- Seals the loose cover of a scrubber's dirty-water tank, which is under suction of up to 15 kPa.
- Tank rim: a flat land between two rounded rectangles, 311 x 223 mm with 73.5 mm corners inside and 324 x 236 mm with 80 mm corners outside.
- Cover: 319 x 231 mm with 77.5 mm corners, flat underneath outside a lip of 310.4 x 222.4 mm with 73.2 mm corners, which reaches 10 mm down, 8 mm of it into the tank. The cover is drawn 2 mm above the rim, but nothing holds it at that height.
- The cover is lifted off daily for rinsing, and the seal must come away with it.
- No clamps: only the small weight of the cover and a folded handle, and the suction, press it down.
- Dirty water, detergent, hair and grit.
- 1,000 a year, plus spares.

With almost no clamping force at the start, the seal has to be very soft. I choose closed-cell foam, which doesn't soak up dirty water, and cut it from sheet on a steel-rule die. That tool is cheap, and a moulded rubber profile would need more weight to close.

The ring runs from the tank's inner edge to the cover's outer edge, 4 mm wide, so it lies wholly on both faces and passes round the cover's lip with 0.3 mm to spare. At 3 mm thick it has to be squeezed by a third to reach the drawn gap of 2 mm. The weight doesn't do that: cover and handle press with about 5 N, or 1.3 kPa on the ring, and soft closed-cell foam asks for some 30 kPa, about 110 N. At rest the cover only lies on the foam; it takes about 2 kPa of suction to pull it down to 2 mm and take up waviness in two plastic mouldings. Whether suction builds from that loose start is to be tested on the first mouldings. It is glued to the cover, away from the rim that has to be wiped.

Full suction is the hard case. About 1,000 N on 3,800 mm² is 0.26 MPa, which will press soft foam nearly flat. It still seals then, but how well it recovers is to be tested, and I treat it as a spare part.

The part in build123d (millimetres):

```python
"""Tank gasket."""

from build123d import *

WASTE_Y = 52
WASTE_L = 316
WASTE_W = 228
WASTE_R = 76
WASTE_WALL = 2.5
COVER_EDGE = 1.5
CUT = Mode.SUBTRACT


def waste_outline(extra, z):
    with BuildSketch(Plane.XY.offset(z)) as outline:
        with Locations((0, WASTE_Y)):
            RectangleRounded(WASTE_L + 2 * extra, WASTE_W + 2 * extra, WASTE_R + extra)
    return outline.sketch


GASKET_T = 3

with BuildPart() as gasket:
    extrude(waste_outline(COVER_EDGE, 0), amount=GASKET_T)
    extrude(waste_outline(-WASTE_WALL, 0), amount=GASKET_T, mode=CUT)

result = gasket.part
```
